Top half of the case of a winder that hangs under a camera; 100,000 a year. Positions are in mm from the mounting screw's axis, x right and y back; depths are from the top face.
- Lower half: same outline, 142 x 42, joint 17 down. A 0.5 covering wraps the front.
- Mounting screw 6.35. Its thumbwheel, diameter 23.4, runs 6 to 10.4 down and is turned from the front; its 12 mm hub pushes up with 100 N at 5 down.
- Drive dog, diameter 9.3, at (-53.3, 5.6).
- Locating pin, diameter 2.4, at (-64.1, 12.1).
- Signal pins, diameter 1.2, at (65.7, 2.3) and (65.7, 5.7), with springs 2.2 across standing on a circuit board 9.4 down.
- Rewind rod, diameter 2.8, at (-36.4, 12.1).
- Camera cap to store: 20 across, 2.5 thick. Its spring clip lies 2 down, on 1.6 mm screws at (57.7, -6.9) and (57.7, 8.5).
- Battery holder behind, sliding off to the right; its groove is 1.6 wide, centred on y 16.3.
- Through the battery bay's left wall, at x -38.1: a battery terminal 2 wide at y 20.8, and the holder's latch hook, 2.3 wide at y 24.1, which reaches 3.4 above the joint and rises 1.7 more.
- Two battery leads, diameter 1, under the panel along y 10.1.
- Screws from below, 2.2 mm: at (-49.6, -8.8) and (-41.4, 12.5), out of posts of the lower half that end 16 down, and at (43.2, -4.9) and (57.2, 0.8), through the circuit board. A 1.6 mm screw at (57.7, -6.9) holds the board.
- Gear chassis: top plate 7.9 down, with a screw head 4 across on it at (-56.8, -7.4).
- Lamp, diameter 3, through the right end at y 6.2, centred on the joint.
- Rubber pad on top, 0.5 thick.
- Dry outdoor use.

So many seats in one shell call for injection moulding, in ABS. The panel is 2 mm, thinned to 1.6 mm under a rubber pad and 0.9 mm over the holder's track. The outer wall is 2.7 mm, and the covering's bed takes 0.7 of it, so the wall stays even with the panel.

Under the mounting screw a 12 mm boss makes the panel 5 mm thick. The hub's 100 N spreads over about 75 mm², 1.3 MPa. The thumbwheel shows through a bevelled window, 29 mm wide outside and 21.5 mm at its throat, which needs a slide in the mould.

One tall boss guides both signal pins, each in a 1.4 mm hole with its spring in a 2.5 mm bore, and ends 0.4 mm above the board. The cap gets a pocket 22.5 mm wide and 3.1 mm deep, with a ramp at one end so that it slides in. A rail 1.2 mm wide carries the holder; its last 4 mm are pointed and ramped to find the groove. Along the front and most of the left end the seam is lapped against dust.

The model, in FreeCAD:

```python
"""Upper housing.

The origin is at the middle of the length, the front face and the underside of the lower half:
the mounting screw's axis stands at x -2.2, y 13.4, and the top face is at z 34.
"""

import FreeCAD as App
import Part
from FreeCAD import Vector
from math import atan2, cos, degrees, radians, sin, tan

LENGTH, DEPTH, HEIGHT = 142, 42, 34
END, SEAM = LENGTH / 2, HEIGHT / 2
NOSE_X, NOSE_Y, NOSE_R = 60, 6.5, 2.5
PLAN = [(-NOSE_X, 0, NOSE_R), (NOSE_X, 0, NOSE_R), (END, NOSE_Y, NOSE_R), (END, DEPTH, 5.5), (-45, DEPTH, 3.5), (-49.5, 36, 1),
        (-59.5, 36, 12), (-END, 28, 5), (-END, NOSE_Y, NOSE_R)]  # corners and their radii
DRAFT, CORE_DRAFT = 1, 0.5
EDGE_R, FAR_EDGE_R = 1.1, 3
TIGHT_R = 0.001  # inner corners of the cores at the seam; they open out with the draft
WALL, PANEL, RIB = 2.7, 2, 1.3
CEILING = HEIGHT - PANEL
LAP, LAP_HIGH = 1.8, 1  # lip of the seam
SKIN, SKIN_SUNK = 0.5, 0.7  # coverings and pad; the body covering's bed, in from the seam
BAND_HIGH, COVER_END, COVER_BACK = 29.3, 68, 24
BAY_Y, STEP_X, STEP_Y, STEP_WALL = 25.4, -35.65, 29.2, 1  # battery bay
BAY_X, SPLIT_Y, SPLIT_X = -40.3, 32.8, 68.4  # seams round the holder
RAIL_Y, RAIL_W, RAIL_Z, RAIL_END, ROOF = 29.1, 1.2, 32.3, 68, 33.1  # the holder's track under each panel
RUNNER_Y = 27.4
SIDE_PLAY = 0.2
LEAD_IN = 4
CASE_TIES = [(-51.8, 4.6), (-43.6, 25.9)]
CASE_JOINT = SEAM + LAP_HIGH
POCKET_X, POCKET_END, POCKET_Y, POCKET_W, POCKET_Z, RAMP = 24, 58.5, 14.2, 22.5, 30.9, 8
ISLAND, ISLAND_L, ISLAND_W = (63.5, 17.4), 17, 7.2
PAD_Z, PAD_HOLE = HEIGHT - 0.4, 12
PAD = [(-59.3, 2, 2), (21.7, 2, 1.5), (21.7, 26.3, 2), (-34.3, 26.3, 1.5), (-34.3, 20.6, 3.5), (-42.5, 20.6, 3.5),
       (-42.5, 34.5, 2), (-59, 34.5, 10), (-69.5, 27.2, 3.5), (-69.5, 8, 2)]
SURROUND_W, SURROUND_Z, WINDOW_W, SILL_Z, THROAT_W, THROAT_Z, WINDOW_DEEP = 32, 21.7, 29, 22.6, 21.5, 23.2, 4.3
SCREW_X, MID_Y = -2.2, 13.4
UNC_D = 6.35
SCREW_LIFT = 0.8
HUB_D, HUB_TOP = 12, 28.2
DOG = (-55.5, 19)
DOG_D = 9.3
PIN = (-66.3, 25.5)
PIN_D = 2.4
PIN_FOOT = 24.8
SIGNALS = [(ISLAND[0], ISLAND[1] + side * 1.7) for side in (-1, 1)]
ROD = (-38.6, 25.5)
ROD_D = 3.3
SIGNAL_BORE = 2.5
CLIP_Z = 32
CLIP_SCREWS = [(55.5, POCKET_Y + side * 7.7) for side in (-1, 1)]
PLATE = 1.2
TOP_PLATE = 1.5
PLATE_Z = 5.4
PILLAR = 18
TOP_PLATE_Z = PLATE_Z + PLATE + PILLAR
PILLARS = [(-59, 6), (-48.5, 30.5)]
SMALL_PILOT = 1.25
BOARD_Z, BOARD_T = 23, 1.6
BOARD_TOP = BOARD_Z + BOARD_T
POSTS = [(41, 8.5), (55, POCKET_Y)]
BOARD_SCREW = CLIP_SCREWS[0]
CHANNEL_Y, CHANNEL_X, CHANNEL_END = 23.5, -33, 10  # holds the battery leads under the top panel
SIGNAL_HOLE = 1.4
LAMP = (END - WALL - 1, 19.6, SEAM)
FAR_WALL = 40.3
LEAF_W = 2
LEAF_NOTCH = 0.7
LEAF_YS = (30.5, 34.2)
LATCH_TRAVEL = 1.7
PAWL_T = 3.8
PAWL_Y = FAR_WALL - 0.15
HOOK_W = 2.3
HOOK_H = 3.4


def level(z):
    return App.Placement(Vector(0, 0, z), App.Rotation())


def front(y):
    """The plane of x and z at this y; it faces the viewer."""
    return App.Placement(Vector(0, y, 0), App.Rotation(Vector(1, 0, 0), 90))


MIDDLE = level(SEAM)


def block(x0, x1, y0, y1, z0, z1):
    return Part.makeBox(x1 - x0, y1 - y0, z1 - z0, Vector(x0, y0, z0))


def rod(places, d, z0, z1, draft=0, seam=0):
    """Upright rounds of diameter d at z0, narrowing toward z1 by the draft.

    The seam of a drafted one faces this way, in degrees from x.
    """
    high = abs(z1 - z0)
    rounds = []
    for x, y in places:
        foot = Vector(x, y, min(z0, z1))
        if draft:
            radii = [d / 2, d / 2 - high * tan(radians(draft))]
            if z1 < z0:
                radii.reverse()
            cone = Part.makeCone(radii[0], radii[1], high, foot, Vector(0, 0, 1))
            cone.rotate(foot, Vector(0, 0, 1), seam)
            rounds.append(cone)
        else:
            rounds.append(Part.makeCylinder(d / 2, high, foot))
    return rounds


def outline(corners, inset=0):
    """A polygon of corners (u, v) or (u, v, radius), anticlockwise.

    Gives the start, end, centre and turn of the round at each corner.
    """
    points = [Vector(c[0], c[1], 0) for c in corners]
    rounds = []
    for i, point in enumerate(points):
        before = (point - points[i - 1]).normalize()
        after = (points[(i + 1) % len(points)] - point).normalize()
        turn = atan2(before.x * after.y - before.y * after.x, before.dot(after))
        side = 1 if turn > 0 else -1
        r = max((corners[i][2] if len(corners[i]) == 3 else 0) - side * inset, 0)
        inward, inward_after = Vector(-before.y, before.x, 0), Vector(-after.y, after.x, 0)
        corner = point + (inward + inward_after) * (inset / (1 + inward.dot(inward_after)))
        reach = r * tan(abs(turn) / 2)
        start = corner - before * reach
        rounds.append((start, corner + after * reach, start + inward * (side * r), degrees(turn)))
    return rounds


def outline_face(rounds):
    edges = []
    for i, (start, end, centre, turn) in enumerate(rounds):
        if start.distanceToPoint(end) > 1e-6:
            middle = centre + App.Rotation(Vector(0, 0, 1), turn / 2).multVec(start - centre)
            edges.append(Part.Arc(start, middle, end).toShape())
        edges.append(Part.makeLine(end, rounds[(i + 1) % len(rounds)][0]))
    return Part.Face(Part.Wire(edges))


def span(first, last, plane, high):
    """The solid between two outlines, the last one standing this high over the plane."""
    lift = Vector(0, 0, high)
    last = [(start + lift, end + lift, centre + lift, turn) for start, end, centre, turn in last]
    faces = [outline_face(first), outline_face(last)]
    for i, (start, end, centre, turn) in enumerate(first):
        if start.distanceToPoint(end) > 1e-6:
            faces.append(Part.makeLine(start, last[i][0]).revolve(centre, Vector(0, 0, turn), abs(turn)))
        after = (i + 1) % len(first)
        faces.append(Part.Face(Part.makePolygon([end, first[after][0], last[after][0], last[i][1], end])))
    shell = Part.makeShell(faces)
    shell.sewShape()
    if shell.Volume < 0:  # turn the faces outward
        faces = shell.Faces
        for face in faces:
            face.reverse()
        shell = Part.makeShell(faces)
    solid = Part.makeSolid(shell)
    solid.Placement = plane
    return solid


def prism(corners, plane, high, inset=0, draft=0):
    """Stands on the plane, or hangs from it, and narrows away from it by the draft."""
    narrowing = abs(high) * tan(radians(draft))
    return span(outline(corners, inset), outline(corners, inset + narrowing), plane, high)


def slot(length, width, z, high, draft=0):
    """A slot along y, at the island's middle."""
    far, near = [Vector(ISLAND[0], ISLAND[1] + side * (length - width) / 2, 0) for side in (1, -1)]

    def ends(r):
        out = Vector(r, 0, 0)
        return [(far + out, far - out, far, 180), (near - out, near + out, near, 180)]

    return span(ends(width / 2), ends(width / 2 - abs(high) * tan(radians(draft))), level(z), high)


def oblong(u0, u1, v0, v1):
    return [(u0, v0), (u1, v0), (u1, v1), (u0, v1)]


def envelope():
    """The outer form above the seam, which the housings and the holder share."""
    form = prism(PLAN, MIDDLE, SEAM, draft=DRAFT)
    form = form.makeFillet(EDGE_R, [e for e in form.Edges if e.BoundBox.ZMin > HEIGHT - 1])
    top_y = DEPTH - SEAM * tan(radians(DRAFT))
    across = App.Placement(Vector(-LENGTH, 0, 0), App.Rotation(Vector(1, 1, 1), 120))  # the plane of y and z
    far_edge = prism([(top_y, HEIGHT, FAR_EDGE_R), (DEPTH, SEAM), (DEPTH + 2, SEAM), (DEPTH + 2, HEIGHT + 2),
                      (30, HEIGHT + 2), (30, HEIGHT)], across, 2 * LENGTH)
    return form.cut(far_edge)


def bay():
    return prism([(STEP_X, BAY_Y), (END + 9, BAY_Y), (END + 9, DEPTH + 9), (BAY_X, DEPTH + 9), (BAY_X, STEP_Y),
                  (STEP_X, STEP_Y, TIGHT_R)], MIDDLE, CEILING - SEAM, draft=CORE_DRAFT)


def cover_recess():
    """The body covering's bed above the seam; the window's surround stands in it."""
    left, right = SCREW_X - SURROUND_W / 2, SCREW_X + SURROUND_W / 2
    field = prism([(-END - 2, SEAM), (COVER_END, SEAM), (COVER_END, BAND_HIGH, 1.2), (right, BAND_HIGH),
                   (right, SURROUND_Z), (left, SURROUND_Z), (left, BAND_HIGH), (-END - 2, BAND_HIGH)],
                  front(COVER_BACK), COVER_BACK + 2)
    core = prism(PLAN, level(BAND_HIGH), SEAM - BAND_HIGH, SKIN_SUNK, CORE_DRAFT)
    return field.cut(core)


def lap(inset, high):
    play = LAP - inset
    return (
        prism(PLAN, MIDDLE, high, inset)
        .cut(prism(PLAN, MIDDLE, high, WALL + 0.2))
        .common(block(-END, 64 + play, 0, BAY_Y - RIB - 1 + play, SEAM, SEAM + high))
    )


def half_shell():
    """What both housings have, drawn as the upper one."""
    x, y, step_x, step_y = BAY_X - RIB, BAY_Y - RIB, STEP_X - STEP_WALL, STEP_Y - RIB
    beside_bay = prism([(-END - 9, -9), (END + 9, -9), (END + 9, y), (step_x, y, TIGHT_R), (step_x, step_y),
                        (x, step_y, TIGHT_R), (x, DEPTH + 9), (-END - 9, DEPTH + 9)],
                       MIDDLE, CEILING - SEAM, draft=CORE_DRAFT)
    room = prism(PLAN, MIDDLE, CEILING - SEAM, WALL, CORE_DRAFT).common(beside_bay)
    shell = (
        envelope()
        .cut(room)
        .cut(bay())
        .cut(block(BAY_X + 0.13, END, SPLIT_Y, DEPTH, CEILING, HEIGHT))
        .cut(block(SPLIT_X, END, BAY_Y + 0.13, DEPTH, CEILING, HEIGHT))
    )
    # the holder's track: a rebate with a flared mouth, and a rail with a pointed, ramped end
    near, mouth = RUNNER_Y - SIDE_PLAY, RAIL_END - LEAD_IN
    rebate = prism([(STEP_X, near), (mouth, near), (END, near - 1.4), (END, DEPTH), (STEP_X, DEPTH)],
                   level(CEILING), ROOF - CEILING)
    rail_far = RAIL_Y + RAIL_W
    rail = prism([(STEP_X, RAIL_Y), (mouth, RAIL_Y), (RAIL_END, RAIL_Y + 0.35), (RAIL_END, rail_far - 0.35),
                  (mouth, rail_far), (STEP_X, rail_far)], level(RAIL_Z), ROOF - RAIL_Z)
    ramp = prism([(mouth, RAIL_Z), (RAIL_END, RAIL_Z), (RAIL_END, ROOF)], front(RAIL_Y), -RAIL_W)
    lamp_deep = WALL + 0.5
    return (
        shell.cut(rebate)
        .fuse(rail)
        .cut(ramp)
        .cut(Part.makeCylinder(1.55, 2 * lamp_deep, Vector(END - lamp_deep, LAMP[1], LAMP[2]), Vector(1, 0, 0)))
    )


def window(y):
    """The thumbwheel's bevelled opening, cut across at this depth."""
    half = (WINDOW_W + (THROAT_W - WINDOW_W) * y / WINDOW_DEEP) / 2
    sill = SILL_Z + (THROAT_Z - SILL_Z) * y / WINDOW_DEEP
    corners = [Vector(u, y, v) for u, v in oblong(SCREW_X - half, SCREW_X + half, sill, BAND_HIGH - 0.02 * y)]
    return Part.makePolygon(corners + corners[:1])


def pocket(wall=0):
    """The cap pocket with its ramp; with a wall, what it takes up inside."""
    floor, near, far = POCKET_Z - wall, POCKET_Y - POCKET_W / 2 - wall, POCKET_Y + POCKET_W / 2 + 0.6 * wall
    top = CEILING + 0.5 if wall else HEIGHT
    start, end, foot = POCKET_X - wall, POCKET_END + wall, POCKET_X + RAMP
    # the ramp's arc leaves the floor smoothly
    run, rise = foot - start, top - floor
    r, lean = (run ** 2 + rise ** 2) / (2 * rise), atan2(rise, run)
    middle = Vector(foot - r * sin(lean), far, floor + r * (1 - cos(lean)))
    ramp = Part.Arc(Vector(foot, far, floor), middle, Vector(start, far, top)).toShape()
    sides = Part.makePolygon([Vector(start, far, top), Vector(end, far, top), Vector(end, far, floor), Vector(foot, far, floor)])
    form = Part.Face(Part.Wire(sides.Edges + [ramp])).extrude(Vector(0, near - far, 0))
    uprights = [e for e in form.Edges if e.BoundBox.XMin > POCKET_END - 1 and e.BoundBox.ZLength > 1]
    return form.makeFillet(1.5 + wall, uprights)


housing = half_shell().cut(lap(LAP - 0.1, LAP_HIGH + 0.1))

# window, and the gap through which the thumbwheel goes in
wide, narrow = WINDOW_W / 2 + RIB, THROAT_W / 2 + RIB
surround = prism([(SCREW_X - wide, 1), (SCREW_X + wide, 1), (SCREW_X + narrow, WINDOW_DEEP + 0.1),
                  (SCREW_X - narrow, WINDOW_DEEP + 0.1)], level(CEILING), SURROUND_Z - CEILING, draft=CORE_DRAFT)
gap_top = HUB_TOP + 0.2
half, lean = 10.5, (gap_top - SEAM) * tan(radians(3))
wheel_gap = prism([(SCREW_X - half, SEAM), (SCREW_X + half, SEAM), (SCREW_X + half - lean, gap_top),
                   (SCREW_X - half + lean, gap_top)], front(BAY_Y + 1), RIB + 2)
housing = (
    housing.fuse(surround)
    .cut(cover_recess())
    .cut(Part.makeLoft([window(0), window(WINDOW_DEEP + 0.2)], True, True))
    .cut(wheel_gap)
)

# bosses
tie_x, tie_y = CASE_TIES[1]
web = prism(oblong(tie_x + 0.6, BAY_X - 0.5, tie_y + 0.6, STEP_Y - 0.5), level(CEILING),
            CASE_JOINT - CEILING, draft=CORE_DRAFT)  # ties the far post to the bay's corner
signal_guide = slot(SIGNALS[1][1] - SIGNALS[0][1] + SIGNAL_BORE + 2.4, SIGNAL_BORE + 2.4, CEILING,
                    BOARD_TOP + 0.4 - CEILING, CORE_DRAFT)  # guides the signal pins and their springs
x, y = CLIP_SCREWS[1]
housing = (
    housing.fuse(pocket(RIB))
    .fuse(rod([(SCREW_X, MID_Y)], HUB_D, CEILING, HUB_TOP + SCREW_LIFT, DRAFT))
    .fuse(rod(PILLARS[:1], 7, CEILING, TOP_PLATE_Z + TOP_PLATE, DRAFT, 240))
    .fuse(rod(CASE_TIES[:1], 5.1, CEILING, CASE_JOINT, CORE_DRAFT, 270))
    .fuse(rod(CASE_TIES[1:], 5.1, CEILING, CASE_JOINT, CORE_DRAFT, 45))
    .fuse(web)
    .fuse(rod([PIN], 5.2, CEILING, PIN_FOOT - 0.5, DRAFT, 150))
    .fuse(rod(POSTS, 4.8, POCKET_Z, BOARD_TOP, DRAFT))
    .fuse(rod(CLIP_SCREWS[1:], 3.8, POCKET_Z, 27, DRAFT, 90))
    .fuse(rod([BOARD_SCREW], 3.8, POCKET_Z, BOARD_TOP, DRAFT))
    .fuse(signal_guide)
    .fuse(block(CHANNEL_X, CHANNEL_END, CHANNEL_Y - 1.6, CHANNEL_Y - 0.55, CEILING - 2.4, CEILING))
    .fuse(block(x - 1.4, x + 1.4, y, BAY_Y - 0.5, 27, POCKET_Z))  # ties the far boss to the bay's wall
)

# top face
pad_bed = (
    prism(PAD, level(PAD_Z), SKIN, -0.15)
    .cut(rod([DOG, (SCREW_X, MID_Y)], PAD_HOLE - 2 * 0.15, PAD_Z, PAD_Z + SKIN))
)
housing = (
    housing.cut(pocket())
    .fuse(block(CLIP_SCREWS[0][0] - 2.5, POCKET_END + 0.5, POCKET_Y - POCKET_W / 2 - 0.5, POCKET_Y + POCKET_W / 2 + 0.5,
                POCKET_Z - 0.5, CLIP_Z))
    .cut(pad_bed)
    .fuse(slot(ISLAND_L, ISLAND_W, HEIGHT, 0.5))
    .cut(slot(ISLAND_L - 2, ISLAND_W - 2, HEIGHT - 0.2, 1))
)

# holes
housing = (
    housing.cut(rod([DOG], DOG_D + 0.7, HEIGHT, CEILING))
    .cut(rod([(SCREW_X, MID_Y)], UNC_D + 0.5, HEIGHT, HUB_TOP, DRAFT))
    .cut(rod([ROD], 5, HEIGHT, HEIGHT - 1))
    .cut(rod([ROD], ROD_D - 0.1, HEIGHT, CEILING))
    .cut(rod([PIN], PIN_D - 0.03, HEIGHT, PIN_FOOT - 1))
    .cut(rod([PIN], 3.4, HEIGHT, PAD_Z - 0.5))
    .cut(rod(SIGNALS, SIGNAL_HOLE, HEIGHT, CEILING))
    .cut(rod(SIGNALS, SIGNAL_BORE, CEILING, BOARD_TOP, -CORE_DRAFT))
    .cut(rod(PILLARS[:1], 4.25, TOP_PLATE_Z, CEILING, CORE_DRAFT))  # locates on the chassis screw's head
    .cut(rod(CASE_TIES, 1.85, CASE_JOINT, CEILING - 4, CORE_DRAFT))
    .cut(rod(POSTS, 1.8, BOARD_TOP, POCKET_Z - 1, CORE_DRAFT))
    .cut(rod(CLIP_SCREWS, SMALL_PILOT, CLIP_Z, BOARD_TOP))
)

# notches for the minus terminal and the latch
leaf_y = LEAF_YS[1]
hook_y = PAWL_Y - PAWL_T
hook_room = prism(oblong(-45.6, BAY_X + 0.5, hook_y - 0.3, hook_y + HOOK_W + 0.35), MIDDLE,
                  HOOK_H + LATCH_TRAVEL + 0.3, draft=CORE_DRAFT)
housing = (
    housing.cut(block(BAY_X - RIB - 0.5, BAY_X + 0.5, leaf_y - LEAF_W / 2 - 0.1, leaf_y + LEAF_W / 2 + 0.1, SEAM, SEAM + LEAF_NOTCH))
    .cut(hook_room)
)

result = housing.removeSplitter()
Part.show(result)
```
